The rotor core of a ten-pole servo motor is a 35 mm stack on a shaft seat of 10.03. The shaft has one groove, 2 wide, with its floor 4.2 from the axis. Your sheet carries the peak torque of 0.96 N m to it.

Outside lie two rows of ten arc magnets, each row half the stack long. Their inner radius is 7.15, including room for a 0.05 glue line. Neighbours in a row stand 0.7 apart, and their edges are 0.85 thick. The magnets must find their places without a jig. To calm cogging, the second row must sit 3° round from the first.

One die should make every sheet. We use 2,000,000 a year, at up to 5000 rpm and about 100 °C.

One die for two rows 3° apart means that the sheet must work both ways up. I put the driving tab 1.5° off the line of the magnet gaps. Half the stack goes on one way and half turned over, and the rows land 3° apart.

The sheet is M270-35A, 0.35 thick, stamped. Its outside is 14.2, which leaves the glue line under the magnets. Ten pips, 0.6 wide and 0.4 high, stand in the 0.7 gaps. They place each magnet within 0.05 a side and stay below its 0.85 edge.

The bore is 10.06, an easy slide over the seat. The tab is 1.9 wide and reaches in to radius 4.35, clear of the groove's floor. At peak torque each tab carries 0.96 / 0.0047 / 100 = 2 N. Its flank bears only from the rounded corner, at radius 4.52, to the groove's edge, at 4.91: 2 / (0.39 x 0.35) is about 15 MPa, which is little for this steel.

The part in build123d (millimetres):

```python
"""Rotor lamination. Its pips stand half the stagger off the tab, so that the second half of the stack is turned over."""

from build123d import *

POLES = 10
SHEET = 0.35
CORE_D, CORE_SEAT_D, CORE_PLAY = 14.2, 10, 0.03
PIP_W, PIP_H = 0.6, 0.4
TAB_W = 1.9
TAB_R = 4.35
STAGGER = 3  # half a cogging period
BALANCE_FIT = 0.03

with BuildPart() as lamination:
    with BuildSketch():
        Circle(CORE_D / 2)
        with PolarLocations(CORE_D / 2, POLES, 90 + STAGGER / 2):
            RectangleRounded(2 * PIP_H, PIP_W, SHEET / 2)
        Circle((CORE_SEAT_D + BALANCE_FIT + CORE_PLAY) / 2, mode=Mode.SUBTRACT)
        with Locations((0, TAB_R)):
            RectangleRounded(TAB_W, TAB_W, SHEET / 2, align=(Align.CENTER, Align.MIN))
    extrude(amount=SHEET)

result = lamination.part
```
